Design the insulating body of a nine-pin serial socket, mounted flat on a robot's circuit board and facing out over its edge; 300 a year. The board is 1.6 mm thick. Measured from the middle of the contact pattern, it has a row of five 1 mm holes at 2.77 mm pitch 1.42 mm behind, a row of four more 1.42 mm in front, and two 3.2 mm holes 25 mm apart in line with the front row. A steel shell, 30.8 × 12.5 mm, covers the face 6.4 mm in front of the pattern. Its D-shaped collar is 15.5 × 7.1 mm inside and stands 6.5 mm out, with jack posts 25 mm apart. Students push in and pull out cables daily, so the solder joints must not be left to take that force alone. The body is wave-soldered.

Cable forces arrive high on the face, while the solder joints are below. Two 3 mm pegs, moulded on at 25 mm, would enter the board's larger holes with 0.1 mm of play all round. That is not enough: the joints would take the whole force until the body had slid 0.1 mm, and they alone would keep it from tipping. So each side has a bought steel angle with a board lock. Its spring legs pass through a 3.2 mm hole in the body's foot and grip in the board's hole, and its upright stands behind the flange, where the jack post screws into it. The shell's designer is asked for separate posts, 3.2 mm holes for them, and a 5 mm thread on each: 0.5 mm for the shell, 2.5 mm for the flange and 2 mm for the angle.

PBT is the material because it keeps its shape in soldering heat, and moulding forms the nine contact holes, feet and key shape together.

The body is 30.8 mm wide, 12.5 mm high and 9.6 mm deep. At each side, the space behind a 2.5 mm flange is left open down to a 2.5 mm foot. This makes room behind the jack posts, and each flange has a 3.2 mm hole, 6.25 mm above the board, for its post's thread. Left solid, the middle would be a lump of 18.8 × 12.5 × 9.6 mm, which would sink in moulding. It is hollowed from behind and below, leaving 2 mm at the sides and top and 2.5 mm at the face.

A D-shaped nose reaches to the end of the shell's collar. At the collar's own 15.5 × 7.1 mm it would have no play, so it is 15.3 × 6.9 mm to be sure of going in. It has five holes in the wide row and four in the narrow one, each 1.2 mm across at its mouth, so a plug enters one way only. Plastic can't conduct from plug to board, so the body has no solder tails of its own. The holes run through into the hollow, 9 mm long and 1.8 mm wide behind their 1 mm deep mouths, for bought metal contacts whose 0.64 mm tails turn down into the board. The contacts go in from behind and have barbs that grip in the holes, or each push of a plug would land on the solder joints.

The part in build123d (millimetres):

```python
"""Serial socket."""

from build123d import *

UP = (Align.CENTER, Align.CENTER, Align.MIN)
DOWN = (Align.CENTER, Align.CENTER, Align.MAX)
SIDES = (1, -1)  # left, right


def paired(*points):
    """Each point and its mirror image in the socket's middle plane."""
    return [(side * x, y) for x, y in points for side in SIDES]


def grid(columns, rows, dx, dy):
    return [((i - (columns - 1) / 2) * dx, (k - (rows - 1) / 2) * dy) for i in range(columns) for k in range(rows)]


CLEAR_D = 3.2  # for the jack posts' threads and the board locks' legs
WALL = 2  # at the sides and top of the hollow
MOUTH_D, MOUTH_L, CONTACT_D = 1.2, 1, 1.8  # each contact goes in from behind, up to the mouth
NOSE_PLAY = 0.2  # in the width and height of the shell's collar
SERIAL_W, SERIAL_H, SERIAL_BACK, SERIAL_FACE, SERIAL_JACKS, SERIAL_D = 30.8, 12.5, -3.2, 6.4, 25, (16.3, 7.9, 6)
SERIAL_PINS = [*[(x, -1.42) for x, _ in grid(5, 1, 2.77, 0)], *[(x, 1.42) for x, _ in grid(4, 1, 2.77, 0)]]
SERIAL_LOCKS = paired((SERIAL_JACKS / 2, 1.42))


def d_outline(width, height):
    with BuildSketch() as d:
        Trapezoid(width, height, 80, rotation=180)
        fillet(d.vertices(), 0.3 * height)
    return d.sketch


with BuildPart() as socket:
    with Locations((0, (SERIAL_BACK + SERIAL_FACE) / 2)):
        Box(SERIAL_W, SERIAL_FACE - SERIAL_BACK, SERIAL_H, align=UP)
    with Locations((0, SERIAL_FACE - 2.5, 2.5)), GridLocations(SERIAL_W - 6, 0, 2, 1):
        Box(6, SERIAL_W, SERIAL_H, align=(Align.CENTER, Align.MAX, Align.MIN), mode=Mode.SUBTRACT)
    with Locations((0, SERIAL_FACE - 2.5, SERIAL_H - WALL)):  # hollow, open behind and below
        Box(SERIAL_W - 12 - 2 * WALL, SERIAL_W, SERIAL_H, align=(Align.CENTER, Align.MAX, Align.MAX), mode=Mode.SUBTRACT)
    face = Plane((0, SERIAL_FACE, SERIAL_H / 2), x_dir=(-1, 0, 0), z_dir=(0, 1, 0))
    extrude(face * d_outline(SERIAL_D[0] - 0.8 - NOSE_PLAY, SERIAL_D[1] - 0.8 - NOSE_PLAY), amount=SERIAL_D[2] + 0.5, dir=face.z_dir)
    for diameter, start in ((MOUTH_D, 0), (CONTACT_D, MOUTH_L)):  # through into the hollow, wider behind the mouth
        with Locations(face.offset(SERIAL_D[2] + 0.5 - start)), Locations(*[(x, -y) for x, y in SERIAL_PINS]):
            Cylinder(diameter / 2, SERIAL_W, align=DOWN, mode=Mode.SUBTRACT)  # backward only; a Hole would widen the mouth too
    with Locations(face), GridLocations(SERIAL_JACKS, 0, 2, 1):  # jack posts' threads
        Hole(CLEAR_D / 2)
    with Locations(*SERIAL_LOCKS):  # board locks' legs
        Hole(CLEAR_D / 2)

result = socket.part
```
